A forearm rolls 170° each way on a bought reducer and needs an end stop inside the seam. This part is the fixed half; the reducer may not be altered. Heights are from the front face of the reducer's flange.

- The flange has eight M3 screws on a 68 mm circle. In front of it stands the reducer's 60 mm round body, and round it a wall of 78 mm diameter.
- The moving half is a nose on the forearm, 4.5 mm wide, between 31 and 37.5 mm radius. It begins at height 6.5 mm and must pass all screw heads.
- The forearm's face turns at height 11 mm.
- At mid-travel the nose stands diametrically opposite the stop. Contact should come just past 170° either way.
- The nose strikes with about 0.9 kN.
- 150 per year.

Only a 9 mm ring is free between the reducer's body and the wall, so the part is a flat arc, 7.4 mm wide from 30.2 mm radius. It lies under four of the reducer's own screws, fitted longer, and needs no new hole.

Height settles the rest. The band is 3 mm thick; with a 3 mm M3 head on it the stack is 6 mm, which the nose clears by 0.5 mm. In the middle an 18 mm wide plinth rises to that same 6 mm, and on it stands a lug 4.5 mm wide up to 10.5 mm, 0.5 mm short of the forearm. Lug and nose overlap by 4 mm. With both 4.5 mm wide, they meet at about 171.7°.

If all 0.9 kN acts at the lug's tip, its root sees 900 × 4.5 / 25 = 162 MPa. C45 takes that unhardened, where aluminium would have little in hand. It is milled from flat bar, tumbled and blackened.

The model, in CadQuery:

```python
"""J4 stop segment."""

import math
import cadquery as cq

CENTRE = (0, 0)


def polar(radius, angle, about=CENTRE):
    return about[0] + radius * math.cos(math.radians(angle)), about[1] + radius * math.sin(math.radians(angle))


def bolt_circle(diameter, count, about=CENTRE, start=None):
    start = 180 / count if start is None else start
    return [polar(diameter / 2, start + k * 360 / count, about) for k in range(count)]


CASE_BOLTS = (68, 8)
STOP_TOOTH = 4.5  # width of lug and nose
SEGMENT_WIDTH, SEGMENT_BAND, SEGMENT_PLINTH, SEGMENT_HEIGHT = 7.4, 3, (18, 6), 10.5

SEGMENT_SCREWS = [at for at in bolt_circle(*CASE_BOLTS) if at[1] < 0]
SEGMENT_BORE = (CASE_BOLTS[0] - SEGMENT_WIDTH) / 2 - 0.1
SEGMENT_OUTSIDE = SEGMENT_BORE + SEGMENT_WIDTH

# The band runs straight from the ends of its arcs into the round ends at the outer screws
end_r = SEGMENT_WIDTH / 2
left, right = SEGMENT_SCREWS[0], SEGMENT_SCREWS[-1]
first = 180 + 180 / CASE_BOLTS[1] + math.degrees(math.acos((SEGMENT_BORE + end_r) / (CASE_BOLTS[0] / 2)))
last = 540 - first

segment = (
    cq.Workplane("XY")
    .moveTo(*polar(SEGMENT_BORE, first))
    .threePointArc((0, -SEGMENT_BORE), polar(SEGMENT_BORE, last))
    .lineTo(*polar(end_r, last + 180, right))
    .threePointArc(polar(end_r, last + 90, right), polar(end_r, last, right))
    .lineTo(*polar(SEGMENT_OUTSIDE, last))
    .threePointArc((0, -SEGMENT_OUTSIDE), polar(SEGMENT_OUTSIDE, first))
    .lineTo(*polar(end_r, first, left))
    .threePointArc(polar(end_r, first - 90, left), polar(end_r, first + 180, left))
    .close()
    .extrude(SEGMENT_HEIGHT)
)

# band, then plinth: cut on both sides of the lug
for height, width, half, end in (
    (SEGMENT_BAND, SEGMENT_PLINTH[0], 14, -7),
    (SEGMENT_PLINTH[1], STOP_TOOTH, 6, -23),
):
    for side in (-1, 1):
        pocket = (
            cq.Workplane("XY", origin=(side * (width / 2 + half), (end - 43) / 2, height))
            .rect(2 * half, end + 43)
            .extrude(SEGMENT_HEIGHT - height)
            .edges("|Z")
            .fillet(5.5)
        )
        segment = segment.cut(pocket)

# screw holes
screw_holes = (
    cq.Workplane("XY", origin=(0, 0, SEGMENT_BAND))
    .pushPoints(SEGMENT_SCREWS)
    .circle(3.2 / 2)
    .extrude(-(SEGMENT_BAND + 0.5))
)

result = segment.cut(screw_holes)
```
